Design the gear that turns a feed-pushing drum through its slewing ring. The ring has 120 hardened teeth of module 6, with a 20 degree pressure angle, and must turn five times slower than this gear. The gearmotor's 25 mm shaft ends 33.5 mm above its shoulder, and has an 8 mm key, 25 mm long, and an M10 thread in its end for a bolt with a 6.4 mm head and a washer 42 mm across and 4.8 mm thick. Measured up from the shaft's shoulder, the ring's teeth run from 13.4 to 43.4 mm, and the drum's spokes sweep past at 51.4 mm. The peak is 66 N m at 50 rpm, both ways, in greasy air with feed dust. 200 a year.

Five to one against 120 teeth gives 24 teeth, on a pitch circle of 144 mm. The peak force there is 66 / 0.072 = 917 N. Over the ring's 30 mm face that is roughly 14 MPa at the tooth root, so strength is no issue. Wear is, because each tooth here meets the ring five times as often as a ring tooth meets it, in dust. Hence 42CrMo4, turned, broached, hobbed, hardened and ground.

A 50 mm hub lifts the teeth 12 mm off the shoulder. They are 34 mm wide and overlap the ring's at both ends, so small height errors don't matter. The top ends at 46 mm, 5.4 mm under the spokes. The washer and bolt head are 11.2 mm high together and would strike them, so they sink into a recess 46 mm across and 12 mm deep. That leaves 34 mm of bore for the key, 0.5 mm more than the shaft's length, so the washer clamps the gear and not the shaft's end.

CAD program (CadQuery, mm):

```python
"""Pinion."""

import math
import cadquery as cq

LEAD_IN = 0.8  # chamfer on bores and shaft ends
PINION_KEY = (8, 7, 25)
KEYWAY = {3: (1.8, 1.4), 6: (3.5, 2.8), 8: (4, 3.3)}  # depth in the shaft and in the hub, by the key's width
MODULE = 6
PINION_TEETH = 24
PRESSURE_ANGLE = 20
BACKLASH = 0.25
ROOT_R = 2.8
PINION_BORE, PINION_HUB_D, PINION_HUB_L, PINION_FACE, PINION_RECESS_D, PINION_RECESS = 25, 50, 12, 34, 46, 12
PINION_HUB_R = 2
PINION_SEAT_L = PINION_HUB_L + PINION_FACE - PINION_RECESS


def polar(radius, angle):
    return radius * math.cos(math.radians(angle)), radius * math.sin(math.radians(angle))


def keyed_bore(d, key, length):
    """A bore with its DIN 6885 keyway toward +x."""
    keyway = cq.Workplane("XY").rect(d / 2 + KEYWAY[key[0]][1], key[0], centered=(False, True)).extrude(length)
    return cq.Workplane("XY").circle(d / 2).extrude(length).union(keyway)


def gear_outline(plane, teeth):
    """Involute teeth, with one tooth on +x; each of the two gears gives half of the backlash."""
    pitch_r, pressure = MODULE * teeth / 2, math.radians(PRESSURE_ANGLE)
    base_r, tip_r, root_r = pitch_r * math.cos(pressure), pitch_r + MODULE, pitch_r - 1.25 * MODULE
    start_r = max(base_r, root_r)

    def half_angle(r):
        roll = math.acos(min(base_r / r, 1))
        return math.degrees((math.pi * MODULE - BACKLASH) / (4 * pitch_r) + math.tan(pressure) - pressure - math.tan(roll) + roll)

    radii = [start_r + (tip_r - start_r) * (k / 5) ** 1.5 for k in range(6)]
    step, foot = 360 / teeth, half_angle(start_r)
    # ends of the root fillet: on the radial flank and on the root circle
    fillet_r = math.sqrt((root_r + ROOT_R) ** 2 - ROOT_R**2)
    fillet_angle = math.degrees(math.asin(ROOT_R / (root_r + ROOT_R)))

    gear = plane.moveTo(*polar(fillet_r, -foot))
    for k in range(teeth):
        at = k * step
        gear = (
            gear.lineTo(*polar(start_r, at - foot))
            .spline([polar(r, at - half_angle(r)) for r in radii[1:]], includeCurrent=True)
            .threePointArc(polar(tip_r, at), polar(tip_r, at + half_angle(tip_r)))
            .spline([polar(r, at + half_angle(r)) for r in radii[-2::-1]], includeCurrent=True)
            .lineTo(*polar(fillet_r, at + foot))
            .tangentArcPoint(polar(root_r, at + foot + fillet_angle), relative=False)
            .threePointArc(polar(root_r, at + step / 2), polar(root_r, at + step - foot - fillet_angle))
            .tangentArcPoint(polar(fillet_r, at + step - foot), relative=False)
        )
    return gear.close()


teeth = gear_outline(cq.Workplane("XY", origin=(0, 0, PINION_HUB_L)), PINION_TEETH).extrude(PINION_FACE)
pinion = cq.Workplane("XY").circle(PINION_HUB_D / 2).extrude(PINION_HUB_L).union(teeth)

# the hub's corner with the toothed rim
reach = PINION_HUB_D / 2 + 1
pinion = pinion.edges(
    cq.selectors.BoxSelector(
        (-reach, -reach, PINION_HUB_L - 1), (reach, reach, PINION_HUB_L + 1), boundingbox=True
    )
).fillet(PINION_HUB_R)

# the end washer and its bolt's head lie below the drum's spokes
recess = cq.Workplane("XY", origin=(0, 0, PINION_SEAT_L)).circle(PINION_RECESS_D / 2).extrude(PINION_RECESS)
lead_in = cq.Workplane(obj=cq.Solid.makeCone(PINION_BORE / 2 + LEAD_IN, PINION_BORE / 2, LEAD_IN))

result = pinion.cut(recess).cut(keyed_bore(PINION_BORE, PINION_KEY, PINION_SEAT_L)).cut(lead_in)
```
